Inside the sealed, dry motor box of a pool robot, this bracket fixes the left track's gearmotor, which is 36 mm across and weighs 0.4 kg. Take the motor's axis and front face as datum. The face has a 12 mm nose and four M3 holes on a 28 mm circle, at 45 degrees to the vertical. Three plastic posts for 3.5 mm screws end 8.3 mm below the axis: one 29.2 mm to the side and 20 mm behind the face, two at 23.7 and 34.7 mm to the side and 8 mm behind it. The box wall is 5.8 mm ahead of the face and supports the nose. Stall torque is 1.75 N m. One per robot makes 20,000 a year.

A flat plate on the motor's face and one bent foot reach all seven screws, so a single strip of 2 mm sheet does the job. The box is dry, and galvanised steel is enough. At 20,000 a year a progressive die pays.

The plate and M3 screw heads take 4.4 mm of the 5.8 mm ahead of the face. A 12.2 mm hole clears the nose, since the box wall does the centring. The foot is 20 mm wide and starts 19.2 mm from the axis, so it passes beside the 18 mm radius of the motor.

At stall the foot takes 1.75 N m / 29 mm = 60 N. About 12 mm from the bend, that gives 720 N mm on a section of 20 x 2 mm, or 54 MPa. The bend has 2 mm inside radius, and a notch next to it keeps the plate's edge from tearing.

The model, in build123d:

```python
"""Left bracket. Stands on the gearmotor's face, local z outward; the foot is bent inward."""

import math
from build123d import *

DRAFT = 1.0
CLEAR = {2.9: 3.2, 3.5: 3.9, 4.2: 4.6}
FRONT_R = 65
MODULE = 2
RING_TEETH = 48
PINION_TEETH = 12
MESH = MODULE * (RING_TEETH - PINION_TEETH) / 2
DRIVE_ANGLE = 15


def polar(r, angle, x=0, y=0):
    return x + r * math.cos(math.radians(angle)), y + r * math.sin(math.radians(angle))


DRIVE_X, DRIVE_Z = polar(MESH, DRIVE_ANGLE, 0, FRONT_R)
GEARMOTOR_Y = 108
GEARMOTOR_PCD = 28
GEARMOTOR_PILOT = 12
BRACKET_T = 2
BRACKET_R = 19
BRACKET_Z = 66
FOOT_L = 26
FOOT_W = 20
BRACKET_SCREWS = [(64, 88), (58.5, 100), (69.5, 100)]


def lean(length, draft=DRAFT):
    return abs(length) * math.tan(math.radians(draft))


def rod(d, z0, z1, at=(0, 0), draft=0, on=Plane.XY):
    """A round body that is d across at z0 and narrows toward z1."""
    base = Plane((at[0], at[1], z0), z_dir=(0, 0, z1 - z0))
    if draft:
        return on.location * Solid.make_cone(d / 2, d / 2 - lean(z1 - z0, draft), abs(z1 - z0), base)
    return on.location * Solid.make_cylinder(d / 2, abs(z1 - z0), base)


def hole(d, z0, z1, places=((0, 0),), draft=0, on=Plane.XY):
    add([rod(d, z0, z1, at, draft, on) for at in places], mode=Mode.SUBTRACT)


def outline(corners, z=0):
    """A closed wire through corners (x, y) or (x, y, radius); z is a height, or a height for each x."""
    height = z if callable(z) else lambda x: z
    flat, runs = [Vector(c[0], c[1]) for c in corners], []
    for k, c in enumerate(corners):
        p, r = flat[k], c[2] if len(c) > 2 else 0
        a, b = (flat[k - 1] - p).normalized(), (flat[(k + 1) % len(flat)] - p).normalized()
        half = math.radians(a.get_angle(b) / 2)
        run = [p + a * (r / math.tan(half)), p + (a + b).normalized() * (r / math.sin(half) - r), p + b * (r / math.tan(half))] if r else [p]
        runs.append([Vector(q.X, q.Y, height(q.X)) for q in run])
    edges = []
    for run, after in zip(runs, runs[1:] + runs[:1]):
        edges += [Edge.make_three_point_arc(*run)] if len(run) == 3 else []
        edges += [Edge.make_line(run[-1], after[0])] if (run[-1] - after[0]).length > 1e-6 else []
    return Wire(edges)


FOOT_X, FOOT_DROP = BRACKET_SCREWS[0][0] - DRIVE_X, BRACKET_Z - DRIVE_Z
GEARMOTOR_HOLES = [polar(GEARMOTOR_PCD / 2, a) for a in (45, 135, 225, 315)]


def bracket_edge(end):
    """The plate's outline, with the foot's tab as far as y = end."""
    r, near, far, notch = BRACKET_R, FOOT_X - FOOT_W / 2, FOOT_X + FOOT_W / 2, FOOT_DROP + 2 * BRACKET_T + 2
    return [(far, end), (far, 5, 3), (8, r, 10), (-r, r, 15), (-r, -r, 15.8), (near - 2 * BRACKET_T, -r, 9), (near - 2 * BRACKET_T, notch, 1.8), (near, notch, 1.8), (near, end)]


t, drop, x = BRACKET_T, FOOT_DROP, FOOT_X
with BuildPart() as bracket:
    extrude(Face(outline(bracket_edge(drop + 2 * t + 0.2))), t, dir=(0, 0, 1))
    hole(GEARMOTOR_PILOT + 0.2, 0, t)
    hole(3.4, 0, t, GEARMOTOR_HOLES)
    section = [(drop + 2 * t + 0.2, 0), (drop + t, 0, t), (drop + t, -FOOT_L), (drop, -FOOT_L), (drop, t, 2 * t), (drop + 2 * t + 0.2, t)]
    extrude(Face(Plane.YZ.offset(x - FOOT_W / 2).location * outline(section)), FOOT_W, dir=(1, 0, 0))
    hole(CLEAR[3.5], -drop, -drop - t, [(u - DRIVE_X, y - GEARMOTOR_Y) for u, y in BRACKET_SCREWS], on=Plane.XZ)

result = bracket.part
```
